The toothed belt of the press's main drive would wander off its motor pulley without a rim on each side. The pulley's teeth are milled straight through, so the rims are separate rings, added afterwards. Two per press make 80 a year, and the same ring should fit both sides.

- **Seats on the pulley:** 80.08 mm across. The one toward the motor is 18 mm long, the outer one only 6 mm.
- **Shoulder behind the ring:** the toothed part, 100.5 mm across at the tips and 93.3 mm at the groove floors.
- **Belt:** its back runs at a diameter of 105.3 mm. Its edge touches a ring now and then.

The pulley is steel and turns at 1,440 rpm, dry, behind a guard. The rings must stay put without screws, because there is no room for heads beside the belt.

With no room for screws, the ring holds itself by a press fit: an 80 mm bore on an 80.08 mm seat. The stretch at the bore causes at most 206,000 × 0.08 / 80 = 206 MPa. C45 bears that, and it expands with the steel pulley. Turning and parting rings from tube wastes little metal, and blackening protects them.

- **Outside:** 112 mm, which stands 3.4 mm above the belt's back. The belt's whole edge meets a flat face and cannot climb over.
- **Thickness:** 5 mm. It fits the shorter, 6 mm seat with 1 mm to spare, so one ring serves both sides.
- **Edges:** 0.5 mm chamfers on all four. Those in the bore help the ring start onto its seat. Those outside take away the sharp corner near the belt. As both faces are alike, the ring can't be fitted the wrong way round.

CAD program (CadQuery, mm):

```python
"""Pulley flange."""

import cadquery as cq

FLANGE_T = 5
FLANGE_BORE = 80

result = (
    cq.Workplane("XY")
    .circle(112 / 2)
    .circle(FLANGE_BORE / 2)
    .extrude(FLANGE_T)
    .edges("%CIRCLE")
    .chamfer(0.5)
)
```
